- Lower body of a tracked robot's rear segment. It carries a track pod on each side.
- Datum: floor under the segment's middle; x forward, z up, mm.
- Pod mounts with 50 mm collars seat on outer faces at y ±139. At x −76, z 58: spigot 27.9, four M4 on a 35 circle at 45°. At x 76, z 58: spigot 13.9, two M4 level, 35 apart.
- Gas-spring pins, M4, at x 33, z 75: 160 N each.
- Two gearmotors, 42 × 122, lie end to end across x −76; they go in from above.
- Driver board on 4.2 mm press-in standoffs: x −28 and 52, y ±45.
- Deck rests at z 90; M4 at x −30 and 45, y ±99.
- Separate end walls must close it watertight.
- Worst load: 206 N a side, 58 mm outside the faces.
- Keep 25 mm off the floor.
- 60 a year.

The tray must be stiff at its sides, open above and tight below. One folded channel does this without a seam along its length. I choose 5052 sheet, 3 mm, laser-cut and bent, because it folds without cracking and takes the welds of the end walls; powder coat follows welding. The coat takes 0.12 mm or more off a hole's diameter, and the spigots have only 0.1 mm of play, so the spigot holes must be masked, and with them those for the clinch nuts and standoffs.

The sides stand 278 mm apart outside, which leaves 272 for two 122 mm motors. The floor lies at z 30, so a motor clears its inner face by 4 mm. A length of 208 mm backs the collars from end to end, as they reach x ±101. At the bottom they overhang: the bend begins at z 37, and the collars reach down to z 33, where they stand 1.3 mm clear of it. That leaves 6 mm of flat wall under the lowest holes, on which the collars are bedded in sealant.

Each side takes 206 × 0.058 = 12 N m, spread over two collars. Lips 46 mm wide stiffen the top edges and take the deck's clinch nuts. A straight edge would pass 6 mm from the nuts, where an M4 clinch nut asks for about 7, and would bulge as they are pressed in. So the lip has a tab at each nut, 16 mm long and 2 mm proud, which makes it 8 mm. Lips wider from end to end would foul the end walls, which rise between them. From tab to tab, 182 mm is left to lower a motor through. The spigot holes are 28 and 14 mm and locate the mounts, so their screws only clamp. Only this segment's own spring holes are cut: every spare hole would be a leak. The four standoff holes go right through the floor, and neither a press fit nor a standoff's open thread is watertight: once the standoffs are in, each is covered from below with polyurethane sealant, thread and all. It stands no more than 1 mm proud, which leaves 29 mm to the floor, and is renewed if a stair scrapes it off.

The part in build123d (millimetres):

```python
"""Rear tray."""

from math import cos, radians, sin
from build123d import *

AXLE_Z = 58
HALF_BASE = 76
SHEET = 3
BEND_R = 4
BEND = SHEET + BEND_R
TRAY_X = 104
TRAY_OUT = 139
TRAY_FLOOR = 30
TRAY_TOP = 90
TRAY_LIP = 46
DECK_SCREWS = [(x, y) for x in (-30, 45) for y in (-99, 99)]
TRACK_BOARD = (90, 100)
TRACK_BOARD_X = 12
ANCHOR_REACH, ANCHOR_Z = {"Rear": 43, "Front": 70}, 17
DRIVE_SPIGOT = 28
IDLE_SPIGOT = 14
GEARMOTOR_PCD = 35
CLEAR = {2: 2.4, 3: 3.4, 4: 4.5, 5: 5.5, 6: 6.6, 8: 8.5}
CLINCH = {4: (5.4, 7.9), 5: (6.4, 8.7)}  # self-clinching nuts: hole, body
NUT_HOLE = CLINCH[4][0]
NUT_EDGE = 8  # from the middle of a deck nut to the lip's free edge; an M4 clinch nut asks for about 7
DOWN = (Align.CENTER, Align.CENTER, Align.MAX)
CUT = Mode.SUBTRACT


def polar(r, angle, about=(0, 0)):
    return about[0] + r * cos(radians(angle)), about[1] + r * sin(radians(angle))


def ring_of(r, count, start=0):
    return [polar(r, start + 360 * k / count) for k in range(count)]


def corners(x, y):
    return [(a * x, b * y) for a in (-1, 1) for b in (-1, 1)]


def top(z):
    return Plane.XY.offset(z)


def flank(y):
    """A face that looks along y, away from the middle; its own x is x, and z runs up where y < 0."""
    return Plane((0, y, 0), (1, 0, 0), (0, 1 if y > 0 else -1, 0))


def outline(points, on=Plane.XY):
    """A polygon; a third number rounds that corner."""
    with BuildSketch(on) as sketch:
        with BuildLine():
            Polyline(*[p[:2] for p in points], close=True)
        make_face()
        for x, y, r in (p for p in points if len(p) > 2):
            fillet(sketch.vertices().sort_by_distance((x, y, 0))[0], r)
    return sketch.sketch


def holes(face, points, d, depth):
    with Locations(face), Locations(*points):
        Cylinder(d / 2, depth, align=DOWN, mode=CUT)


def folded(points, on):
    """The section of a bent sheet. The points follow one face; the metal lies to the left of them."""
    ways = [Vector(b[0] - a[0], b[1] - a[1]).normalized() for a, b in zip(points, points[1:])]
    near, far = [], []
    for k, p in enumerate(points):
        before, after = ways[max(k - 1, 0)], ways[min(k, len(ways) - 1)]
        mitre = (before + after) / (1 + before.dot(after))
        turn = before.cross(after).Z
        radii = [(BEND,), (BEND_R,)] if turn > 0.01 else [(BEND_R,), (BEND,)] if turn < -0.01 else [(), ()]
        near.append((*p, *radii[0]))
        far.append((p[0] - SHEET * mitre.Y, p[1] + SHEET * mitre.X, *radii[1]))
    return outline(near + far[::-1], on)


MOTOR_SCREWS, IDLE_SCREWS = ring_of(GEARMOTOR_PCD / 2, 4, 45), ring_of(GEARMOTOR_PCD / 2, 2)
REAR_ANCHOR, FRONT_ANCHOR = (HALF_BASE - reach for reach in ANCHOR_REACH.values())
BOARD_POSTS = corners(TRACK_BOARD[0] / 2 - 5, TRACK_BOARD[1] / 2 - 5)


def make_channel(*anchors):
    """Holds two gearmotors and their driver; its walls are drilled for the pods' mounts and for this segment's own gas springs. Its ends are TIG-welded in, tight all round."""
    y, z0, z1 = TRAY_OUT, TRAY_FLOOR, TRAY_TOP
    screws = [(a - HALF_BASE, b) for a, b in MOTOR_SCREWS] + [(a + HALF_BASE, b) for a, b in IDLE_SCREWS] + [(a, ANCHOR_Z) for a in anchors]
    with BuildPart() as tray:
        extrude(folded([(TRAY_LIP - y, z1), (-y, z1), (-y, z0), (y, z0), (y, z1), (y - TRAY_LIP, z1)], Plane.YZ), TRAY_X, both=True)
        with Locations(top(z1)), Locations(*DECK_SCREWS):  # a tab on the lip at each nut
            Box(2 * NUT_EDGE, 2 * NUT_EDGE, SHEET, align=DOWN)
        holes(flank(-y), [(-HALF_BASE, AXLE_Z)], DRIVE_SPIGOT, 2 * y)
        holes(flank(-y), [(HALF_BASE, AXLE_Z)], IDLE_SPIGOT, 2 * y)
        holes(flank(-y), [(a, b + AXLE_Z) for a, b in screws], CLEAR[4], 2 * y)
        holes(top(z1), DECK_SCREWS, NUT_HOLE, SHEET)
        holes(top(z0 + SHEET), [(a + TRACK_BOARD_X, b) for a, b in BOARD_POSTS], 4.2, SHEET)  # covered with sealant from below once the standoffs are in
    return tray.part


result = make_channel(REAR_ANCHOR)
```
